At each end of a load carrier, casters and lifting jacks share a platform. This part joins the platform's side edge to the frame's two side rails. We need 240 a year.

Datum: the corner where the end bay's cross wall meets the top of the lower rail; y runs toward the vehicle's end, z up.

- Lower rail: 40 wide tube, top at z 0, ends at y 280.
- Upper rail: same width and directly above, underside at z 196, ends at y 200.
- Platform: 12 thick, z 88 to 100. Its edge reaches the rails' middle plane less 4 mm, from y 0 to 270.
- Load: up to 3.3 kN upward from the platform, when the vehicle rocks on two casters.
- A grease gun must reach two nipples from outside, at y 75, z 140 and 166, whose tips lie 95 mm inboard of the platform's edge.
- Indoors, painted with the frame.

The load runs in the plane of the rails, so a flat plate on their middle line does the job. It is laser-cut from 8 mm S355 and fillet-welded to rails and platform.

It is 260 mm long at the foot. The top edge stops at 190 mm, 10 mm short of the upper rail's end, and a 45° corner joins the two.

The upper window, 110 x 64 mm, lets the grease gun through to both nipples. The lower one, 200 x 57 mm, takes out 0.7 kg. Between them stays a band 45 mm deep, to which the platform is welded with at least 15 mm of plate above and below for the fillets. Taken as a beam over the lower window, it sees 3,300 x 200 / 4 / 2,700 = 61 MPa, which S355 bears easily.

The part in build123d (millimetres):

```python
"""Cheek, drawn lying: from the brief's datum, its own x is the brief's y and its own y is the brief's z.

CHEEK_Y and CHEEK_WINDOWS are measured from the vehicle's middle and from the floor."""

from build123d import *

LEDGE_Z = 310
SKIN = 2
TUBE = 40
FRAME_Z = 32
BAY = 440
BULKHEAD_T = 10
WINDOW_R = 15
CHEEK_T = 8
CHEEK_Y = (940, 870)
CHEEK_WINDOWS = [(700, 810, 190, 254), (700, 900, 88, 145)]  # y from, to, z from, to; a grease gun reaches the jack through the first
UNIT_Y = 450
FLOOR_Z = FRAME_Z + TUBE
SHOULDER_Z = LEDGE_Z - SKIN
BULKHEAD_YS = (UNIT_Y - (BAY + BULKHEAD_T) / 2, UNIT_Y + (BAY + BULKHEAD_T) / 2)
END_BAY_Y = BULKHEAD_YS[1] + BULKHEAD_T / 2
CUT = Mode.SUBTRACT

height = SHOULDER_Z - TUBE - FLOOR_Z
foot, top = (y - END_BAY_Y for y in CHEEK_Y)
with BuildPart() as cheek:
    with BuildSketch():
        Polygon((0, 0), (foot, 0), (foot, height - (foot - top)), (top, height), (0, height), align=None)
        for y0, y1, z0, z1 in CHEEK_WINDOWS:
            with Locations(((y0 + y1) / 2 - END_BAY_Y, (z0 + z1) / 2 - FLOOR_Z)):
                RectangleRounded(y1 - y0, z1 - z0, WINDOW_R, mode=CUT)
    extrude(amount=CHEEK_T)

result = cheek.part
```
